- Backs two bare charging bars on the flank of a robotic mower, and keeps them apart and off the shell.
- Datum: the plane that touches the flank at the panel's centre.
- Flank: curved along its length at a radius of about 4,290 mm, straight in height.
- Bars: 5 mm round, 44 mm apart, with their centres 4.5 mm above the datum. Their legs turn into the shell 192 mm apart, with a bend of 7.5 mm centre-line radius, and nuts inside pull them tight.
- A dock's sprung contacts press on the bars and must not catch on the panel.
- 26.4 V, 15 A; sun, rain and fertiliser.
- Two per mower, 2,000 a year.

Sun and rain on bare live bars call for an insulator that keeps its toughness outdoors, so I mould the panel in ASA.

It measures 210 x 58 mm, a few millimetres past the bars on every side. The back follows the flank's curve, so it beds without rocking. The face is flat, 3 mm above the datum at the centre, and the panel grows to just over 4 mm thick near its ends.

Each bar lies in a groove 9 mm wide and 1 mm deep. That gives it a flat seat, with 2 mm free on either side, and still leaves 4 mm of the bar standing proud for the dock. The holes for the legs keep bar and panel in line: they are short slots, 6 mm wide, which leaves 0.5 mm on either side of a leg, and lengthened inward to clear the bends.

The bars clamp the panel when their nuts are tightened, so it needs no screws of its own. The edges taper by 3°, which frees the mould but doesn't help a passing contact: it leans the edge by only 0.2 mm, and alone it would leave each end a square step about 4.3 mm high. A contact that springs out more than 4 mm beyond the tops of the bars could catch on that. So the face has a 3 mm chamfer at 45° along both ends; that leaves a lip of 1.1 mm, which a rounded contact rides over, and 1.2 mm of face beyond the grooves.

The part in CadQuery (millimetres):

```python
"""Charging panel."""

import cadquery as cq

FLANK_R = 4300
PANEL_L = 210
FACE_L = 203.4  # between the chamfers at the ends
PANEL_H = 58
PANEL_T = 3
BAR_D = 5
BAR_SPAN = 192
BAR_PITCH = 44
BAR_RISE = 4.5


def make_charging_panel():
    # lies on the flank, as a recess for it would lock the shell in its mould
    outline = cq.Sketch().rect(PANEL_L, PANEL_H).vertices().fillet(4)
    panel = (
        cq.Workplane("XY", origin=(0, 0, -2))
        .placeSketch(outline)
        .extrude(PANEL_T + 2, taper=3)
    )

    # chamfered ends, so that a dock's contact rides up onto the face
    end = (
        cq.Workplane("XZ", origin=(FACE_L / 2, 0, PANEL_T))
        .polyline([(-1, 1), (9, 1), (9, -9)])
        .close()
        .extrude(PANEL_H, both=True)
    )
    panel = panel.cut(end).cut(end.mirror("YZ"))

    flank = (
        cq.Workplane("XZ", origin=(0, 0, -FLANK_R + 12))
        .circle(FLANK_R - 12)
        .extrude(PANEL_H, both=True)
    )
    panel = panel.cut(flank)

    grooves = (
        cq.Workplane("XY", origin=(0, 0, BAR_RISE - BAR_D / 2))
        .rarray(1, BAR_PITCH, 1, 2)
        .slot2D(BAR_SPAN + 9, 9)
        .extrude(PANEL_T)
    )
    slots = (
        cq.Workplane("XY")
        .rarray(BAR_SPAN - 4, BAR_PITCH, 2, 2)
        .slot2D(4 + BAR_D + 1, BAR_D + 1)
        .extrude(PANEL_T, both=True)
    )
    return panel.cut(grooves).cut(slots)


result = make_charging_panel()
```
